- Holds the upper plate of a small quadcopter 20 mm above its lower deck, at four places; 24,000 a year.
- An M2 screw comes in at each end: 3.5 mm deep from below, 4.8 mm from above. Each pulls about 75 N.
- At the tightest place a propeller blade passes 3.2 mm from the screws' axis.
- A thin cable tie is drawn round one of them to hold an aerial lead.
- It should fit either way up, and it stays in plain sight.

The blade 3.2 mm from the axis keeps the post slim. I make it 3.5 mm across, which leaves 1.45 mm of air and a wall of 0.75 mm round the M2 thread. The ring of metal there is 6.5 mm², so a 75 N screw loads it to 12 MPa, little for 6061-T6 aluminium.

It is turned from drawn bar to 20 mm, then drilled and tapped from both ends. Each thread is 5.6 mm deep, so the longer screw, at 4.8 mm, clamps before it bottoms. The pilot holes run to 6.8 mm to give the tap room. That leaves 6.4 mm solid in the middle. Both ends are the same, so nobody has to turn it the right way up. The edges are broken by 0.15 mm, and the part is anodised because it shows. The plain cylinder gives the cable tie a smooth seat.

The model, in CadQuery:

```python
"""Standoff."""

import cadquery as cq

M2 = 2.0
M2_PITCH = 0.4
POST_D, POST_H, POST_EDGE, POST_THREAD, POST_PILOT = 3.5, 20.0, 0.15, 5.6, 6.8

post = (
    cq.Workplane("XY")
    .circle(POST_D / 2)
    .extrude(POST_H)
    .edges("%CIRCLE")
    .chamfer(POST_EDGE)
)

thread = cq.Workplane("XY").circle(M2 / 2).extrude(POST_THREAD)
pilot = cq.Workplane("XY").circle((M2 - M2_PITCH) / 2).extrude(POST_PILOT)

post = (
    post.cut(thread)
    .cut(pilot)
    .cut(thread.translate((0, 0, POST_H - POST_THREAD)))
    .cut(pilot.translate((0, 0, POST_H - POST_PILOT)))
)

result = post
```
